The control console of a walk-behind machine has two side cheeks and a removable front panel. Two of these parts join the cheeks and hold the panel, one near the top and one near the bottom; both must be the same piece.

Requirements
- Cheeks: inner faces 178 mm apart.
- Panel: 2 mm steel, held by M5 × 12 screws at 22 and 66 mm to each side of the middle. It comes off for service, with no access from behind.
- Near the top the panel begins to curve 12 mm above the screw line.
- A handlebar crosses 30 mm behind the panel.
- Someone hitting the stop button may push with 500 N.
- Outdoor use; 400 a year.

With no access from behind, the threads must be in this part. I make it a flat bar, laser cut from 10 mm S235, then drilled and tapped in a jig.

The 12 mm screw passes 2 mm of panel and fills the 10 mm of thread, twice its diameter. Thinner stock would leave the screw ends standing among the wires.

It is 178 mm long, to meet both cheeks for welding, and 20 mm high. Half of that above the screw line stops 2 mm short of the panel's curve, so the panel lies flat on it. The handlebar stays 20 mm away.

If one bar took the whole 500 N at its middle, the stress would be 67 MPa. The four M5 holes are symmetrical, so the piece fits either way round.

The model, in build123d:

```python
"""Console rail."""

from build123d import *

CONSOLE_W = 190
CONSOLE_T = 6
RAIL_H = 20
RAIL_T = 10
SKIN_SCREWS = (-66, -22, 22, 66)
LOW = (Align.CENTER, Align.CENTER, Align.MIN)


def rods(places, d, z0, z1, mode=Mode.ADD):
    with Locations(*[(x, y, min(z0, z1)) for x, y in places]):
        Cylinder(d / 2, abs(z1 - z0), align=LOW, mode=mode)


def holes(places, d, z0, z1):
    rods(places, d, z0, z1, Mode.SUBTRACT)


with BuildPart() as rail:
    with BuildSketch():
        Rectangle(CONSOLE_W - 2 * CONSOLE_T, RAIL_H)
    extrude(amount=RAIL_T)
    holes([(x, 0) for x in SKIN_SCREWS], 5, 0, RAIL_T)  # M5

result = rail.part
```
